- Joins a gearbox's output shaft to the long tail drive shaft of a small helicopter, in line with it.
- Datum: the end face of the output shaft; aft is positive, in mm.
- Output shaft: 12 diameter, with a 4 mm cross hole at −9.
- Tail shaft: 8 diameter, starting at +5. A solid 3 × 20 cross pin is fixed in it at +20.
- The tail shaft is pushed in blind from behind, down a long tube, and must find its own engagement.
- It must be free to shift about 1 mm lengthwise as the tube warms.
- Torque 2.5 N m at 5,360 rpm.
- Free length: from −25 (a seal cap) to +43 (the tube's end).
- Quantity: 300 a year.

One end must be fixed and the other must slide, so a single turned sleeve does both. It is 46 mm long and 20 mm across, in 42CrMo4.

The front bore fits the 12 mm shaft and has a 4 mm cross hole for a pin. The rear bore is 8.05 mm, which centres the tail shaft yet lets it move.

The tail shaft's pin drives against the sides of a slot 3.1 mm wide, cut right across. At a radius of about 7 mm the force is 2.5 / 0.014 = 180 N a side, little for this steel. The pin can go 3.5 mm further in before it meets the slot's round end, and 4.5 mm back before the slot widens, well over the 1 mm of shift. The slot's mouth flares to about 6.5 mm, so turning the shaft a little by hand lets the pin drop in unseen.

CAD program (CadQuery, mm):

```python
"""Coupling. z points aft from the sleeve's front end, which lies 18 mm ahead of the output shaft's end face."""

import cadquery as cq

# half section (radius, z), with 1 mm lead-in chamfers
coupling = (
    cq.Workplane("XZ")
    .polyline([
        (9, 0), (10, 1), (10, 45), (9, 46),
        (8.05 / 2 + 1, 46), (8.05 / 2, 45), (8.05 / 2, 19),
        (6, 19), (6, 1), (7, 0),
    ])
    .close()
    .revolve(360, (0, 0, 0), (0, 1, 0))
)

cross_hole = cq.Workplane("XZ").center(0, 9).circle(4 / 2).extrude(11, both=True)

# the drive shaft's solid pin finds this slot by its flare, and floats in it
slot = (
    cq.Workplane("YZ")
    .moveTo(3.5, 46.5)
    .lineTo(1.55, 42.5)
    .lineTo(1.55, 33 + 1.55)
    .threePointArc((0, 33), (-1.55, 33 + 1.55))
    .lineTo(-1.55, 42.5)
    .lineTo(-3.5, 46.5)
    .close()
    .extrude(11, both=True)
)

result = coupling.cut(cross_hole).cut(slot)
```
